The water cannon on a firefighting robot has four places where its pipe must turn 90 degrees in very little room. One part should do for all of them.
- It joins, for good, to aluminium pipe ends of 76 outside and 62 to 66 bore.
- From the crossing of the two axes to either end: 55 at most.
- Flow 30 L/s, working at 8 bar, surges to 12 bar.
- The joints also carry the cannon's recoil, up to 1.8 kN.
- Fresh or dirty water, outdoors, near fire.
- 160 a year.

Within 55 mm the bend's radius can only be about 50. A 76 mm tube won't bend that tight: the inside of the curve would have a radius of 12 and fold up. Cutting it from solid takes a five-axis mill that reaches round the curved bore from both ends, and turns four fifths of the block to chips. So it is a casting, and at 160 a year a sand mould with a core is the right size of tooling.

It is a plain quarter turn with no straight ends, 76 outside and 62 inside. The outside matches the pipes, so the ends butt together and weld all round. A356 casts soundly and welds to 6061.

The wall is 7. Pressure needs far less, since 12 bar gives only about 12 MPa of hoop stress on the inside of the curve, where it is highest; a straight pipe would have 5. The rest is for the core shifting in the mould, for the weld and for the recoil. At 30 L/s the water runs at 10 m/s. Both end faces are milled square, because they set the angle of everything beyond them.

The model, in FreeCAD:

```python
"""Tight elbow."""

import FreeCAD as App
import Part
from FreeCAD import Vector

PIPE_D = 76
PIPE_BORE = 62
TIGHT_R = 50


def disc(diameter):
    circle = Part.Circle(Vector(0, 0, 0), Vector(1, 0, 0), diameter / 2)
    return Part.Face(Part.Wire(circle.toShape()))


def elbow(radius, angle):
    """From the origin along +x, turning towards +y."""
    section = disc(PIPE_D).cut(disc(PIPE_BORE)).Faces[0]
    return section.revolve(Vector(0, radius, 0), Vector(0, 0, 1), angle)


TIGHT_ROUTE = (TIGHT_R, 90)

result = elbow(*TIGHT_ROUTE)
Part.show(result)
```
